- One of two stubs on which the head of a glass lifter tilts. Each stands out sideways from a steel bearing barrel, 86 mm in diameter.
- Datum: the barrel's axis; distances run outwards along the tilt axis.
- A flanged bronze bush sits in the stub: sleeve 36 mm outside and 32.5 mm long, its flange resting on the stub's end face at 82 mm. A 30 mm pin reaches in to 52 mm.
- A 12 mm steel plate is welded to the stub's outside, with a round seat of 50.3 mm: from 49 to 61 mm on one side of the lifter, where it reaches 148 degrees round, and from 60 to 72 mm on the other, where it is a full ring.
- Through that plate comes the tilting torque: 830 N m, or up to 2,180 N m at a stall in mid-tilt, where the jack's 11.2 kN has its longest arm, 195 mm. In work the pin adds up to 8 kN across.
- Both bushes must end up in line.
- Yearly: 120.

Torque is the main load, and it has to pass from the plate into a round barrel. I turn the stub from S355, 50 mm outside to suit the plate's seat, and cut its inner end to an 86.3 mm round so that it saddles the barrel and can be welded all round.

The 36 mm bush seat leaves a 7 mm wall. There 830 N m makes 46 MPa of shear, and a stall 121 MPa. A weld of 4 mm throat sees 53 and 139 MPa from the torque, and the pin's load adds up to 30 MPa in bending.

The seat is 34 mm deep, 1.5 mm more than the sleeve, so the flange lands first. It ends at 48 mm, leaving nearly 5 mm of solid ring before the saddle. From there a 25 mm bore runs on to the barrel.

Welding pulls the stubs out of line, so the seats are finish-bored together afterwards. A 0.5 mm chamfer leads the bush in.

The part in CadQuery (millimetres):

```python
"""Trunnion. Along x from the barrel's axis, saddled to the barrel."""

import cadquery as cq

WELD_GAP = 0.3
LEAD = 0.5  # lead-in chamfer
BUSH_D = 36
BARREL_D = 86
TRUNNION_D, TRUNNION_ROOT, TRUNNION_END = 50, 36, 82
TRUNNION_BORE, TRUNNION_SEAT = 25, 34  # the bush's seat ends short of the barrel

barrel = cq.Workplane("XY").circle((BARREL_D + WELD_GAP) / 2).extrude(TRUNNION_D, both=True)

result = (
    cq.Workplane("YZ", origin=(TRUNNION_ROOT, 0, 0))
    .circle(TRUNNION_D / 2)
    .circle(TRUNNION_BORE / 2)
    .extrude(TRUNNION_END - TRUNNION_ROOT)
    .faces(">X")
    .workplane()
    .hole(BUSH_D, TRUNNION_SEAT)
    .faces(">X")
    .edges()
    .chamfer(LEAD)
    .cut(barrel)
)
```
